- Carries a powered upper arm on the output of its shoulder joint, and lets the arm's length be set.
- Datum: shoulder axis and the joint's output face; 0° points down the arm.
- Joint: 39.98 mm spigot, 3 mm high; six M4 threads on a 60 mm circle from 30°; a 3 mm dowel at radius 29, 0°.
- A round cover is screwed on from behind at radius 44.5, at 60°, 180° and 300°.
- Arm link: 48 mm wide, lying on the same face. Its four M4 screws stand at ±13 mm across, 112 and 138 mm from the axis. They must slide 10 mm inward and 40 mm outward, and clamp anywhere.
- Load: 49 N at the forearm's cuff, up to 523 mm from the axis, in any direction, and 33 N m from the drive.
- Make 100 a year.

The 49 N pushed sideways governs, because it bends the plate across its thickness. At the slots' inner end the moment is 49 N x 0.42 m = 20.6 N m. Two 4.3 mm slots leave 39.4 mm of the 48 mm width. At 4 mm thick that gives about 196 MPa, against roughly 500 for 7075.

A flat plate does everything here, so it is laser cut, with the small holes drilled in a jig.

The slots run from 102 to 178 mm between end centres, which gives the screws their full slide. Toward the joint the plate widens to reach the cover's ears, with a 60 mm radius at the neck. A 40.2 mm bore fits over the spigot. The dowel's hole is 3.4 mm: it only sets which way round the plate goes on, and the screws carry the torque.

Metal is removed only behind the axis and at the tip between the slots, where bending is small.

The model, in FreeCAD:

```python
"""Shoulder carrier."""

import math
import FreeCAD as App
import Part
from FreeCAD import Vector

CLEAR = {2.2: 2.5, 2.5: 2.9, 2.9: 3.3, 3: 3.4, 4: 4.5, 5: 5.5}  # clearance holes
SPIGOT_D = 40
OUTPUT_PCD = 60
OUTPUT_START = 30
OUTPUT_DOWEL = (29, 0)
UPPER_ARM, UPPER_ARM_RANGE = 280, (270, 320)
LINK_W = 48
LINK_SCREWS = [(x, y) for x in (112, 138) for y in (-13, 13)]
CARRIER_R = 35
CARRIER_T = 4
CARRIER_NECK = 82
CARRIER_END = 185
SHROUD_SCREW_R = 44.5
CARRIER_EAR, CARRIER_BITE, CARRIER_FORK = 4.5, (33, 8), (164, 11)  # it is lightened only behind the axis and at its tip, where it is bent least


def sin(a):
    return math.sin(math.radians(a))


def cos(a):
    return math.cos(math.radians(a))


def ring_of(pcd, count=6, start=0):
    return [(pcd / 2 * cos(start + 360 * k / count), pcd / 2 * sin(start + 360 * k / count)) for k in range(count)]


OUTPUT_SCREWS = ring_of(OUTPUT_PCD, 6, OUTPUT_START)
SHROUD_SCREWS = ring_of(2 * SHROUD_SCREW_R, 3, 60)


def post(d, z0, z1, at=((0, 0),)):
    return [Part.makeCylinder(d / 2, z1 - z0, Vector(x, y, z0)) for x, y in at]


def slot(x0, x1, y, d):
    """A slot along x, with its end centres at x0 and x1."""
    r = d / 2
    a, b = Vector(x0, y - r, 0), Vector(x1, y - r, 0)
    c, e = Vector(x1, y + r, 0), Vector(x0, y + r, 0)
    wire = Part.Wire([
        Part.LineSegment(a, b).toShape(),
        Part.Arc(b, Vector(x1 + r, y, 0), c).toShape(),
        Part.LineSegment(c, e).toShape(),
        Part.Arc(e, Vector(x0 - r, y, 0), a).toShape(),
    ])
    return Part.Face(wire).extrude(Vector(0, 0, CARRIER_T))


def upright_edges(shape, x):
    return [e for e in shape.Edges
            if abs(e.CenterOfMass.z - CARRIER_T / 2) < 0.01 and abs(e.CenterOfMass.x - x) < 0.1]


def carrier_arm():
    """The arm with the two ears beside it."""
    x, y = SHROUD_SCREWS[0]
    ear = [(x + CARRIER_EAR * cos(a), y + CARRIER_EAR * sin(a)) for a in (72, 111, 150)]
    root = (CARRIER_EAR * cos(150), CARRIER_EAR * sin(150))
    side = [ear[0], (CARRIER_NECK, LINK_W / 2), (CARRIER_END, LINK_W / 2)]

    def upper(p):
        return Vector(p[0], p[1], 0)

    def lower(p):
        return Vector(p[0], -p[1], 0)

    outer = Part.makePolygon([lower(p) for p in side] + [upper(p) for p in side[::-1]])
    inner = Part.makePolygon([upper(ear[2]), upper(root), lower(root), lower(ear[2])])
    upper_ear = Part.Arc(*[upper(p) for p in ear]).toShape()
    lower_ear = Part.Arc(*[lower(p) for p in ear[::-1]]).toShape()
    wire = Part.Wire(outer.Edges + [upper_ear] + inner.Edges + [lower_ear])
    arm = Part.Face(wire).extrude(Vector(0, 0, CARRIER_T))
    arm = arm.makeFillet(6, upright_edges(arm, CARRIER_END))
    return arm.makeFillet(60, upright_edges(arm, CARRIER_NECK))


def shoulder_carrier_blank():
    slots = (LINK_SCREWS[0][0] + UPPER_ARM_RANGE[0] - UPPER_ARM, LINK_SCREWS[-1][0] + UPPER_ARM_RANGE[1] - UPPER_ARM)
    disc = Part.makeCylinder(CARRIER_R, CARRIER_T)
    rear_ear = slot(-SHROUD_SCREW_R, 0, 0, 2 * CARRIER_EAR)
    blank = disc.multiFuse([rear_ear, carrier_arm()]).removeSplitter()

    bites = [(CARRIER_BITE[0] * cos(a), CARRIER_BITE[0] * sin(a)) for a in (120, 240)]
    cuts = post(2 * CARRIER_BITE[1], 0, CARRIER_T, bites)
    cuts += [slot(slots[0], slots[1], y, 4.3) for _, y in LINK_SCREWS[:2]]
    fork_r = CARRIER_FORK[1] / 2
    cuts.append(slot(CARRIER_FORK[0] + fork_r, slots[1] + 2 - fork_r, 0, CARRIER_FORK[1]))
    cuts += post(CLEAR[4], 0, CARRIER_T, OUTPUT_SCREWS)
    cuts += post(SPIGOT_D + 0.2, 0, CARRIER_T)
    return blank.cut(cuts)


carrier = shoulder_carrier_blank()
carrier = carrier.cut(post(CLEAR[3], 0, CARRIER_T, [*SHROUD_SCREWS, OUTPUT_DOWEL]))

result = carrier
Part.show(result)
```
